This is the body that holds the two end flanges of a vacuum spool apart and carries the pumped gas between them. Take the first flange's sealing face as zero.

The flanges are 304 stainless. Their shoulders, on which the body stands, are at 6.5 and 101.5 mm. Around each shoulder is a socket 108.3 mm in diameter and 3.5 mm deep, with a 0.5 mm corner radius. In front of each shoulder a lip narrows the bore to 101.2 mm. The joint must close the gap on the vacuum side, reached through the flange's mouth.

The body must leave 100 mm clear and weigh no more than 0.9 kg. It sees 1 bar from outside, up to 1.5 bar from inside and 1.3 kN of end thrust or 2.0 kN of pull, and is baked at 150 °C. Joints must be helium-tight. We build 500 spools a year.

The shoulders are 95 mm apart, so that is the length. Both ends are faced square, because they set the spool's length and keep its flanges parallel.

I use 304 to match the flanges, and TIG weld from inside, about 1.5 mm deep. The wall is 3 mm. At 2 mm the weld would melt the whole end land; at 4 mm the tube would weigh 0.98 kg. As built it weighs 0.74 kg and has a 102 mm bore. The 2.0 kN pull puts only 2,000 N/488 mm² = 4.1 MPa on each weld.

Stock tube of 110 × 4 mm already has that bore. One turning pass brings the outside to 108 mm, which leaves 0.3 mm of play in the socket. A 0.5 mm chamfer on each outer edge clears the socket's corner radius. The bore edges stay square, so that the seam closes without a gap for welding.

The model, in OpenSCAD:

```openscad
// Tube. The bore's edges stay square, so that the seams close for welding.
// z = 0 is the end on the first flange's shoulder, 6.5 mm from that flange's sealing face.

$fn = 192;

LENGTH = 108;  // sealing face to sealing face: one leg of an ISO100 elbow or tee
SEAT_DEPTH = 5;  // the centring ring's seat in the flange's mouth: keeps the ISO-K standard's 4.5 clear of the weld
WELD_LIP_W = 1.5;  // between seat and seam: half the weld's width, so that all of it melts into the bead
TUBE_D = 108;
TUBE_WALL = 3;
TUBE_CHAMFER = 0.5;  // clears the socket's corner
SHOULDER_Z = SEAT_DEPTH + WELD_LIP_W;  // the socket's floor, on which the tube stands
TUBE_BORE = TUBE_D - 2 * TUBE_WALL;
TUBE_L = LENGTH - 2 * SHOULDER_Z;

// The wall's section, with its outer corners chamfered
rotate_extrude()
    polygon([
        [TUBE_BORE / 2, 0],
        [TUBE_D / 2 - TUBE_CHAMFER, 0],
        [TUBE_D / 2, TUBE_CHAMFER],
        [TUBE_D / 2, TUBE_L - TUBE_CHAMFER],
        [TUBE_D / 2 - TUBE_CHAMFER, TUBE_L],
        [TUBE_BORE / 2, TUBE_L]
    ]);
```
